- Joins an upright post to a vehicle's cross tube and lets cables up into the post.
- Datum: the post's rear face for x (forward), its middle for y (left).
- Post: steel box, 120 long × 100 wide, 5 mm wall.
- Cross tube: flat top, 150 mm wide, from x = 14 to 164, with 8 mm corner radii. So the post's rear overhangs it.
- Two 13 mm cable sleeves rise behind the tube, side by side, 18 mm between centres.
- Another plate lies on the tube from y = 63.
- Worst load: at the arm's pivot, 737 mm above the tube, 600 N rearward and 2 kN upward, with moments of 113 N m rearward and 60 N m to the left.
- 250 a year.

The post's rear wall stands behind the cross tube, so the foot must carry it as a short cantilever with a cable window in it.

The moment is 600 N × 0.725 m + 113 N m = 548 N m. Over the post's 120 mm that presses the rear wall down with 4.6 kN, less 1 kN from the uplift. The 28 × 56 mm window leaves strips at its sides, the left one only 22 mm wide. It takes half the force and 0.3 kN from the sideways moment: 2.1 kN at 20 mm from the tube's flat gives about 80 N/mm² in 12 mm plate. At 6 mm it would be four times that.

The plate stands out 9 mm behind the post, 19 in front and 10 on the right, for welds. On the left it ends flush, 13 mm from the neighbouring plate. It is laser-cut S235, since both neighbours are welded to it.

The model, in OpenSCAD:

```openscad
// Post foot, in the vehicle's frame: the brief's datum lies at x = 412, y = -283, and the cross tube's top at z = 258.

$fn = 96;

TUBE_H = 50;
TUBE_Z = 233;
TUBE_TOP = TUBE_Z + TUBE_H / 2;
PIVOT = [472, -283, 995];
POST_L = 120;
POST_W = 100;
FOOT_T = 12;
FOOT_WAY = [56, 28];  // the cables rise behind the cross tube and through the foot in corrugated sleeves

eps = 0.01;

x = PIVOT[0] - POST_L / 2;
y = PIVOT[1];

module outline(r) {
    hull() {
        for (u = [x - 9 + r, x + 139 - r])
            translate([u, y - 60 + r]) circle(r);
        translate([x - 9, y]) square([148, POST_W / 2]);
    }
}

module window(w, h, r) {
    offset(r) square([w - 2 * r, h - 2 * r], center = true);
}

difference() {
    translate([0, 0, TUBE_TOP])
        linear_extrude(FOOT_T) outline(4);
    translate([x + FOOT_WAY[1] / 2, y, TUBE_TOP - eps])
        linear_extrude(FOOT_T + 2 * eps) window(FOOT_WAY[1], FOOT_WAY[0], 8);
}
```
